The user sets a laboratory shaker's speed and time through a sealed front skin with five keys and two display windows.

- It is glued on a flat clear pane, 167 x 56 mm with R15 corners. Datum: the pane's middle.
- Displays are seen through openings in the steel wall behind the pane, 39 x 15 mm at (0, ±11.5). The openings' edges should not show.
- Switch stems, 3.5 mm in diameter, end 0.5 mm in front of the pane at (-69.5, 0), (35, 0), (59.5, 15.5), (59.5, 0) and (59.5, -15.5). They travel 0.25 mm and click at 1.6 N.
- The pane is cut away round the keys, over 22 mm.
- A gloved finger must find each key.
- Wiped with water and 70% ethanol; quantity 1,000 a year.

Over a 22 mm free span the skin has to bend 0.25 mm without hiding the switch's 1.6 N click, so it is thin: 0.254 mm polyester film, which also stands ethanol.

Each key is embossed 0.5 mm. That is what the stems need to sit just under it, and it gives the finger an edge to feel. The key's top is 9 mm across and its flank slopes at 45° to 10 mm, a shallow form that warm film takes over a simple tool without tearing.

The windows are cut out, since the pane behind is clear. At 36.5 x 12.5 mm they are 1.25 mm smaller a side than the wall's openings and hide their edges. Their corners have a 2 mm radius, which a router can cut. The film is formed first and routed after, so that windows and outline are placed from the keys.

The part in FreeCAD (millimetres):

```python
"""Keypad foil."""

import FreeCAD as App
import Part
from FreeCAD import Vector

PAD_W = 167
PAD_H = 56
PAD_R = 15
PAD_T = 0.254
KEYS = [(-69.5, 0), (35, 0), (59.5, 15.5), (59.5, 0), (59.5, -15.5)]  # power, start, up, select, down
KEY_D, KEY_RISE = 9, 0.5
WINDOWS, WINDOW, WINDOW_R = [(0, 11.5), (0, -11.5)], (36.5, 12.5), 2


def rounded_plate(x, y, w, h, r):
    """Plate of the foil's thickness, centred on x, y, with rounded corners."""
    box = Part.makeBox(w, h, PAD_T, Vector(x - w / 2, y - h / 2, 0))
    corners = [e for e in box.Edges if abs(e.Length - PAD_T) < 1e-4]
    return box.makeFillet(r, corners)


def key_cones(z):
    return [Part.makeCone(KEY_D / 2 + KEY_RISE, KEY_D / 2, KEY_RISE, Vector(x, y, z)) for x, y in KEYS]


part = rounded_plate(0, 0, PAD_W, PAD_H, PAD_R)
for x, y in WINDOWS:
    part = part.cut(rounded_plate(x, y, *WINDOW, WINDOW_R))

# embossed keys
part = part.multiFuse(key_cones(PAD_T)).removeSplitter()
for cone in key_cones(0):
    part = part.cut(cone)

result = part
Part.show(result)
```
